To keep rain and dust out of a die-cast switch box at -40 to 80 °C, a gasket lies in a groove in the lid's underside and must stay there while the lid is off and turned over. The groove is 2 mm deep, 2.6 mm wide at its mouth and 2.3 mm at its floor. Its centreline is a 120 x 75 mm rectangle, stepped in by 8.5 mm both ways at each corner to pass the screws, with 4 mm radii. Lid and box close metal to metal. One goes into each of 3,000 boxes a year.

Silicone stays elastic over the whole temperature range, and moulding gives the stepped loop in one piece without a joint.

The section is 1.6 mm wide and 2.5 mm high. It stands 0.5 mm out of the groove, so closing the lid squeezes it by 20%. Its 4.0 mm² fills about four fifths of the groove, and the rubber has room to spread before the metal faces meet.

A cord this narrow would drop out of the groove. Eight round nibs, 2.6 mm across, therefore sit along the loop, two on each side. They are wider than the groove's floor and grip its sloping walls, so no glue is needed and the gasket can be replaced on site.

The model, in CadQuery:

```python
"""Lid gasket."""

import cadquery as cq

BOX_L = 125
BOX_W = 80
BOX_WALL = 4
CORNER_BOSS = 12.5
CORD_INSET = 2.5
CORD_GROOVE = (2.6, 2)
CORD = (1.6, 2.5)
NIB_PITCH = (60, 30)  # eight nibs hold the gasket in its drafted groove


def corners_of(length, width):
    return [(a * length / 2, b * width / 2) for a, b in ((1, 1), (-1, 1), (-1, -1), (1, -1))]


def box_room(inset, height):
    """The outline at the seam, inset from the outside, which passes inside the four lid screws."""
    side = 2 * (CORNER_BOSS + inset - BOX_WALL)
    bosses = (
        cq.Workplane("XY")
        .pushPoints(corners_of(BOX_L, BOX_W))
        .rect(side, side)
        .extrude(height)
        .edges("|Z")
        .fillet(inset + 1.5)
    )
    return (
        cq.Workplane("XY")
        .rect(BOX_L - 2 * inset, BOX_W - 2 * inset)
        .extrude(height)
        .cut(bosses)
        .edges("|Z")
        .filter(lambda e: max(abs(e.Center().x) - BOX_L / 2, abs(e.Center().y) - BOX_W / 2) > -inset - 0.01)
        .fillet(6.5 - inset)
    )


def cord(width, height):
    return box_room(CORD_INSET - width / 2, height).cut(box_room(CORD_INSET + width / 2, height))


nibs = (
    cq.Workplane("XY")
    .pushPoints(corners_of(NIB_PITCH[0], BOX_W - 2 * CORD_INSET) + corners_of(BOX_L - 2 * CORD_INSET, NIB_PITCH[1]))
    .circle(CORD_GROOVE[0] / 2)
    .extrude(CORD[1])
)

result = cord(*CORD).union(nibs)
```
